Design the swinging lever that turns a housing's forward push into grip on a bar. Its datum is the pivot, a 4 m6 pin 6.7 mm off the tool's axis; x runs back and y outward, and the open lever leans back 4 degrees from these. A 4.97 mm axle with a roller on each side sits at x 12.1, y 18.3 and pushes forward with 1.72 kN. A separate jaw has a round back, 3 mm wide and of 7.48 mm radius, centred at x −22.7, y 32.2. It presses outward with up to 1.7 kN, and its M3 screw lies 7 mm behind and 9 mm outside that centre. The lever swings 64 degrees in slots 3.25 mm wide, whose floor in the hub is 5 mm behind the pivot. Around the axle, a ring of 34.26 mm radius about the tool's axis limits it. It works in coolant and chips. 3,600 a year.

All the forces lie in one plane and the slots guide the sides, so a flat plate does the job. It is laser-cut from 42CrMo4 with 0.3 mm left in the hook, drilled and its hook milled to size in a jig, hardened, and ground to 3 mm, which leaves 0.25 mm of play in the slots. The laser alone would not do for the hook: it holds about 0.1 mm, and the jaw's back is only 0.02 mm smaller in radius.

- Pivot: a 4.04 mm hole in a root of 4 mm radius, which clears the slot's floor by 1 mm.
- Heel: a 5 mm hole with 4.5 mm radius round it. At mid-swing the axle is 28.7 mm off the tool's axis, so the heel reaches 33.2 mm, inside the ring.
- Hook: 7.5 mm radius, wrapped round the jaw's back, so the plate and not the screw takes the grip. There are 4.5 mm of steel above it.
- Screw hole: 3.4 mm, so that the jaw can be pushed home before tightening.
- A 4 mm radius eases the throat between heel and root.

The eye round the pivot is the hardest-worked place, at an estimated 875 MPa. That is why the plate is hardened, and it remains to be tested.

CAD program (FreeCAD, mm):

```python
"""Claw."""

from math import acos, asin, atan2, cos, degrees, radians, sin, tan

import FreeCAD as App
import Part
from FreeCAD import Vector

EDGE_BREAK = 0.3
CLAW_T = 3  # ground on both faces
HOOK_AT = (-22.7, 32.2)
HOOK_R = 7.5
NOTCH_ANGLE = -16  # round the hook, where the front edge begins
HEAD_FRONT = -4.6  # from the hook's centre, as are the next three
HEAD_TOP = 12
HEAD_BACK = 11
JAW_SCREW_AT = (7, 9)
JAW_SCREW_HOLE = 3.4  # the jaw is pushed home in the hook before its screw is tightened
FRONT_LEAN = 5
HEAD_R = 1.5
BACK_ANGLE = 45
BACK_R = 3
CLAW_EDGE = 0.2  # broken by tumbling
ROOT_R = 4
PIVOT_HOLE = 4.04  # on a 4 m6 pin
HEEL_L = 22  # pivot to axle: at mid-swing the rollers still clear the ring around them by just over 0.4
HEEL_ANGLE = 33.5
HEEL_R = 4.5
THROAT_R = 4
FRONT_EDGE_Y = 3.1
AXLE_D = 5
HEEL_AT = (HEEL_L * sin(radians(HEEL_ANGLE)), HEEL_L * cos(radians(HEEL_ANGLE)))
BROW_AT = (HEAD_FRONT + (HEAD_TOP - FRONT_EDGE_Y) * tan(radians(FRONT_LEAN)), HEAD_TOP)


def polar(r, angle):
    return r * cos(radians(angle)), r * sin(radians(angle))


def on_head(x, y):
    """A place on the claw, given from its hook's centre."""
    return Vector(HOOK_AT[0] + x, HOOK_AT[1] + y, 0)


def corner(before, at, after, r):
    """Start, middle and end of the arc that rounds a corner between two lines."""
    u = (before - at).normalize()
    v = (after - at).normalize()
    half = u.getAngle(v) / 2
    inward = (u + v).normalize()
    setback = r / tan(half)
    return at + u * setback, at + inward * (r / sin(half) - r), at + v * setback


def claw_outline(hook_r=HOOK_R):
    notch = on_head(*polar(hook_r, NOTCH_ANGLE))
    front = HEAD_TOP * sin(radians(FRONT_LEAN)) - BROW_AT[0] * cos(radians(FRONT_LEAN))  # from the hook's centre to the front face
    tip = on_head(*polar(hook_r, 90 - FRONT_LEAN + degrees(asin(front / hook_r))))
    brow, crown = on_head(*BROW_AT), on_head(HEAD_BACK, HEAD_TOP)
    heel_top = Vector(HEEL_AT[0], HEEL_AT[1] + HEEL_R, 0)
    heel_back = Vector(HEEL_AT[0] + HEEL_R, HEEL_AT[1], 0)
    heel_bottom = Vector(HEEL_AT[0], HEEL_AT[1] - HEEL_R, 0)
    nape = Vector(crown.x + (crown.y - heel_top.y) / tan(radians(BACK_ANGLE)), heel_top.y, 0)
    throat = Vector(ROOT_R, heel_bottom.y, 0)
    root_back = Vector(ROOT_R, 0, 0)
    root_angle = degrees(atan2(notch.y, notch.x) + acos(ROOT_R / notch.Length))
    root = Vector(*polar(ROOT_R, root_angle), 0)  # the front edge is tangent to the root

    brow_arc = corner(tip, brow, crown, HEAD_R)
    crown_arc = corner(brow, crown, nape, BACK_R)
    nape_arc = corner(crown, nape, heel_top, THROAT_R)
    throat_arc = corner(heel_bottom, throat, root_back, THROAT_R)
    curves = [
        Part.LineSegment(tip, brow_arc[0]),
        Part.Arc(*brow_arc),
        Part.LineSegment(brow_arc[2], crown_arc[0]),
        Part.Arc(*crown_arc),
        Part.LineSegment(crown_arc[2], nape_arc[0]),
        Part.Arc(*nape_arc),
        Part.LineSegment(nape_arc[2], heel_top),
        Part.Arc(heel_top, heel_back, heel_bottom),
        Part.LineSegment(heel_bottom, throat_arc[0]),
        Part.Arc(*throat_arc),
        Part.LineSegment(throat_arc[2], root_back),
        Part.Arc(root_back, Vector(0, -ROOT_R, 0), root),
        Part.LineSegment(root, notch),
        Part.Arc(notch, on_head(0, hook_r), tip),
    ]
    return Part.Face(Part.Wire([c.toShape() for c in curves]))


def hole(d, at):
    return Part.makeCylinder(d / 2, 2 * CLAW_T, Vector(at[0], at[1], -CLAW_T))


def hole_edge(d, at):
    """The 45 degree countersink that breaks a hole's upper edge."""
    return Part.makeCone(d / 2, d / 2 + EDGE_BREAK, EDGE_BREAK, Vector(at[0], at[1], CLAW_T / 2 - EDGE_BREAK))


outline = claw_outline()
outline.translate(Vector(0, 0, -CLAW_T / 2))
claw = outline.extrude(Vector(0, 0, CLAW_T))
face_edges = [e for e in claw.Edges if abs(abs(e.CenterOfMass.z) - CLAW_T / 2) < 1e-4]
claw = claw.makeChamfer(CLAW_EDGE, face_edges)

for d, at in ((PIVOT_HOLE, (0, 0)), (AXLE_D, HEEL_AT)):
    claw = claw.cut(hole(d, at)).cut(hole_edge(d, at))
claw = claw.cut(hole(JAW_SCREW_HOLE, on_head(*JAW_SCREW_AT)))

result = claw
Part.show(result)
```
